Palm-side handle of one-handed pruning shears, 100,000 a year, used in rain and wet soil; positions are x, y, z in mm from the pivot, y to the tips, z to the front. It holds a hook's 4 mm tang lying from z = 0 back to -4, about 10 mm wide and reaching y = -40.5, with M4 threads at (-11.4, -21) and (-15.9, -35.2) for 8 mm long screws with 8 mm heads; a return spring's 6.4 mm end, bore 5.6 mm, at (-8.5, -36.3), which leans up to 20°; and a 3 mm latch with a rubber brake ring on a 2.5 mm rivet at (1.4, -131.1), whose heel, 4.6 mm behind the rivet, needs a stop. The palm presses with 300 N, 100 mm out, through a rubber grip on the outer side from y = -39 to -129, and a bumper pushes back with 1,100 N at (-2.3, -25.4).

With this many seats and pockets at 100,000 a year, the part is a pressure die casting in A380, tumbled and painted, with no machining. It parts flat at z = 0 and is 14 mm thick along the arm.

The tang's pocket opens to the back, with 0.15 mm of play, and is turned 0.7° so that the loaded walls touch. The screws pass through a 4 mm seat, which leaves 4 mm of thread in the tang. I estimate 130 MPa at the pocket's walls against a yield of 160, still to be tested.

The spring's seat flares from 9 to 13 mm round a short conical peg, so the spring can lean. The butt is a fork, 3.4 mm wide at the rivet, whose floor stops the heel. Pockets cored from the inner side keep the arm's walls even, and one slide forms them with the fork. A beaded rib on the outer side keys the rubber.

CAD program (FreeCAD, mm):

```python
"""Left handle."""

import FreeCAD as App
import Part
from FreeCAD import Vector
from math import radians, sin, sqrt, tan

HOOK_TANG = [(-16, -11.5, 2), (-15, -14.5, 2), (-22.2, -38.4, 4), (-12.6, -41.5, 4), (-5, -18.6, 3)]
TANG_PLAY, POCKET_DRAFT = 0.15, 1.5
HOOK_SEATING = ((-13.5, -28), 0.7)
HOOK_SCREWS = [(-11.4, -21), (-15.9, -35.2)]
SCREW_SEAT, SCREW_HOLE_D, COUNTERBORE_D = 4, 4.5, 8.4
HANDLE_HALF = 7
EDGE_ROUND = [(0, 0), (0.3, 0.07), (0.58, 0.18), (0.8, 0.37), (0.94, 0.67), (1, 1)]  # shares of height and of the move
DRAFT = 3
LEFT_HANDLE = [
    (-2.9, -16.6, 1.2, -1, -0.5), (-17.5, -11.4, 1.5, 1.3, -1.3), (-26.4, -39.1, 0.8, 2.2, -0.2), (-14.8, -45.3, 16, 1, 0.5),
    (-15.2, -88, 220, 1, 0), (-7.6, -124.5, 5, 1, 0), (-11, -129, 0.8, 2.2, -0.6), (-6.9, -140.2, 1.6, 2.8, 1.6), (-3.6, -140.2, 2, 1, 1.6),
    (6.5, -136.2, 5, -0.8, 0.6), (6.3, -127.5, 5, -0.8, -0.5), (-1.2, -124, 4, -1.8, -0.3), (-5.1, -69, 170, -2, 0), (-1, -43, 20, -1.4, 0)]  # a land on the butt takes the gate
LEFT_GRIP = [
    (-26.1, -38.6, 0.5, 2.6, -0.6), (-27.2, -43, 3, 3.8, 0.3), (-19.7, -52, 12, 4, 1), (-22.8, -88, 140, 5.5, 0),
    (-11.4, -128.9, 0.5, 2.6, 0.4), (-5.5, -126, 0.5, -0.2, 0.2), (-11, -88, 20, -0.2, 0), (-12, -43, 5, -0.2, -0.2)]
RIB = [(0, 0.4), (2.6, 0.47)]  # the rib under a grip: height, and share of the grip's move
RIB_GROOVE = [(1.8, 0.9), (3, 0.84)]  # along both its faces: it leaves a bead that keys the rubber from end to end
CORE_REACH = 45  # length of a slide's fingers
LEFT_CORES = [(-12, -62, 34, 7.5), (-10.5, -92, 18, 7.5), (-7, -112, 15, 7.5), (-6.5, -132, 7, 2)]  # floor x, y, length, height
POCKET_LIP = (0, -15.3, 1)
SPRING_Y = -36.3
SPRING_SEAT = 8.5
SEAT_FLOOR_D, SEAT_MOUTH_D, SEAT_DEPTH = 9, 13, 5.5  # flared, as the open spring leans 20 degrees in each seat
PEG_ROOT_D, PEG_TIP_D, PEG_L = 4.6, 2.2, 3  # short and conical, so that the spring rocks freely on it
SWELL_R, SWELL_X, SWELL_MOUTH = 8.4, 4.2, 2.3
SWELL_ROUND = 0.8
RIVET_AT = (1.4, -131.1)
RIVET_HOLE_D = 2.6
FORK_W, FORK_DEPTH, FORK_TOP, FORK_BOTTOM = 3.4, 4.6, 7.8, -9.5  # width at the rivet, floor behind it
DISH_R, DISH_FLOOR_R, CHEEK = 7, 4.5, 5.25


def outline(corners, share=0, margin=0):
    """A wire with rounded corners, each moved by that share of its dx, dy.

    A margin widens an outline that runs anticlockwise.
    """
    points = [Vector(*c[:2]) + Vector(*(c[3:] or (0, 0))) * share for c in corners]
    up = Vector(0, 0, margin)
    arcs = []
    for i, point in enumerate(points):
        radius = corners[i][2]
        back = (points[i - 1] - point).normalize()
        ahead = (points[(i + 1) % len(points)] - point).normalize()
        half = back.getAngle(ahead) / 2
        reach = radius / tan(half)
        middle = point + (back + ahead).normalize() * (radius / sin(half) - radius)
        arcs.append((
            point + back * reach + up.cross(back),
            middle + (ahead - back).normalize().cross(up),
            point + ahead * reach + ahead.cross(up)))
    edges = []
    for i, arc in enumerate(arcs):
        edges += [Part.LineSegment(arcs[i - 1][2], arc[0]).toShape(), Part.Arc(*arc).toShape()]
    return Part.Wire(edges)


def with_mirror(half):
    """The shape and its mirror image below z = 0."""
    return half.fuse(half.mirror(Vector(0, 0, 0), Vector(0, 0, 1)))


def rounded_slab(corners, levels):
    """A body on both sides of z = 0, lofted through the levels (z, share)."""
    wires = [outline(corners, share).translated(Vector(0, 0, z)) for z, share in levels]
    return with_mirror(Part.makeLoft(wires, True, False, False, 8))


def drafted_prism(corners, height, draft, margin=0):
    """A prism that widens by the draft from its outline at z = 0."""
    spread = abs(height) * tan(radians(draft))
    end = outline(corners, margin=margin + spread).translated(Vector(0, 0, height))
    return Part.makeLoft([outline(corners, margin=margin), end], True, True)


def edge_round(half):
    return [(half * height, share) for height, share in EDGE_ROUND]


def spring_peg():
    return Part.makeCone(PEG_ROOT_D / 2, PEG_TIP_D / 2, PEG_L, Vector(-SPRING_SEAT, SPRING_Y, 0), Vector(1, 0, 0))


def spring_swelling():
    """A ball around the spring's axis, with a slightly conical mouth and a rounded rim."""
    centre = Vector(-SWELL_X, SPRING_Y, 0)
    mouth = Vector(-SWELL_MOUTH, SPRING_Y, 0)
    along = Vector(-0.7, 10, 0).normalize()
    inward = Vector(-10, -0.7, 0).normalize()

    # The rim's arc touches the mouth's line and the ball's circle
    start = mouth + inward * SWELL_ROUND - centre
    b = start.dot(along)
    reach = sqrt(b * b - start.dot(start) + (SWELL_R - SWELL_ROUND) ** 2) - b
    rim_centre = centre + start + along * reach
    outward = (rim_centre - centre).normalize()
    rim_start = mouth + along * reach
    rim_middle = rim_centre + (outward - inward).normalize() * SWELL_ROUND
    rim_end = centre + outward * SWELL_R

    back = centre + Vector(-SWELL_R, 0, 0)
    ball_middle = centre + (outward + Vector(-1, 0, 0)).normalize() * SWELL_R
    profile = Part.Wire([
        Part.LineSegment(mouth, rim_start).toShape(),
        Part.Arc(rim_start, rim_middle, rim_end).toShape(),
        Part.Arc(rim_end, ball_middle, back).toShape(),
        Part.LineSegment(back, mouth).toShape()])
    return Part.Face(profile).revolve(centre, Vector(1, 0, 0), 360)


def handle_body(corners, grip):
    """The beaded rib for the grip, the arm and the swelling over the spring."""
    return (
        rounded_slab(grip, RIB)
        .cut(rounded_slab(grip, RIB_GROOVE))
        .fuse(rounded_slab(corners, edge_round(HANDLE_HALF)))
        .fuse(spring_swelling())
    )


def tang_pocket():
    """Open pocket for the hook's tang."""
    centre, angle = HOOK_SEATING
    pocket = drafted_prism([(-12, 0, 1), *HOOK_TANG, POCKET_LIP], -SWELL_R - 1, POCKET_DRAFT, TANG_PLAY)
    return pocket.rotated(Vector(*centre, 0), Vector(0, 0, 1), angle)


def screw_pin(x, y):
    """Cored counterbore and hole for a tang screw, from the front to z = 0."""
    slope = tan(radians(DRAFT))
    depth = SWELL_R - SCREW_SEAT
    hole = Part.makeCone(SCREW_HOLE_D / 2, SCREW_HOLE_D / 2 + SCREW_SEAT * slope, SCREW_SEAT, Vector(x, y, 0))
    counterbore = Part.makeCone(COUNTERBORE_D / 2, COUNTERBORE_D / 2 + depth * slope, depth, Vector(x, y, SCREW_SEAT))
    return hole.fuse(counterbore)


def rivet_cores():
    """Dished cheeks, and the cored hole for the rivet."""
    hole = Part.makeCone(
        RIVET_HOLE_D / 2, RIVET_HOLE_D / 2 + CHEEK * tan(radians(POCKET_DRAFT)), CHEEK, Vector(*RIVET_AT, 0))
    dish = Part.makeCone(
        DISH_FLOOR_R, 2 * DISH_R - DISH_FLOOR_R, 2 * (HANDLE_HALF - CHEEK), Vector(*RIVET_AT, CHEEK))
    return with_mirror(hole.fuse(dish))


def core_finger(x, y, length, height):
    """A drafted pocket in a handle's inner side, its floor at x, y."""
    a, b, radius = length / 2, height / 2, 0.35 * height
    finger = drafted_prism([(-a, -b, radius), (a, -b, radius), (a, b, radius), (-a, b, radius)], CORE_REACH, DRAFT)
    floor = min(finger.Faces, key=lambda face: face.CenterOfMass.z)
    finger = finger.makeFillet(0.25 * height, floor.Edges)
    # Length along y, height along z, reach along x
    finger.Placement = App.Placement(Vector(x, y, 0), App.Rotation(Vector(1, 1, 1), 120))
    return finger


def spring_seat():
    """The spring's flared seat, around its peg."""
    floor, mouth = SEAT_FLOOR_D / 2, SEAT_MOUTH_D / 2
    axis = Vector(1, 0, 0)
    length = CORE_REACH - SEAT_DEPTH
    flare = Part.makeCone(floor, mouth, SEAT_DEPTH, Vector(-SPRING_SEAT, SPRING_Y, 0), axis)
    bottom = min(flare.Faces, key=lambda face: face.CenterOfMass.x)
    flare = flare.makeFillet(1, bottom.Edges)
    entry = Part.makeCone(
        mouth, mouth + length * tan(radians(DRAFT)), length, Vector(SEAT_DEPTH - SPRING_SEAT, SPRING_Y, 0), axis)
    return flare.fuse(entry).cut(spring_peg())


def fork():
    """A drafted slot in the handle's inner side, FORK_W wide at the rivet."""
    spread = (CORE_REACH + FORK_DEPTH) * tan(radians(DRAFT))
    slope = tan(radians(POCKET_DRAFT))
    floor, mouth = FORK_W / 2 - FORK_DEPTH * slope, FORK_W / 2 + CORE_REACH * slope
    slot = Part.makeWedge(
        -floor, -FORK_DEPTH, FORK_BOTTOM, FORK_BOTTOM - spread, -mouth,
        floor, CORE_REACH, FORK_TOP, FORK_TOP + spread, mouth)
    # The wedge's x, y, z become z, x, y
    slot.Placement = App.Placement(Vector(*RIVET_AT, 0), App.Rotation(Vector(1, 1, 1), -120))
    return slot


# The left casting as the two die halves form it
handle = handle_body(LEFT_HANDLE, LEFT_GRIP).cut(tang_pocket())
for place in HOOK_SCREWS:
    handle = handle.cut(screw_pin(*place))
handle = handle.cut(rivet_cores())

# The spring's seat, the pockets that keep the walls of the arm even, and the fork
handle = handle.cut(spring_seat())
for core in LEFT_CORES:
    handle = handle.cut(core_finger(*core))
handle = handle.cut(fork())

result = handle.removeSplitter()
Part.show(result)
```
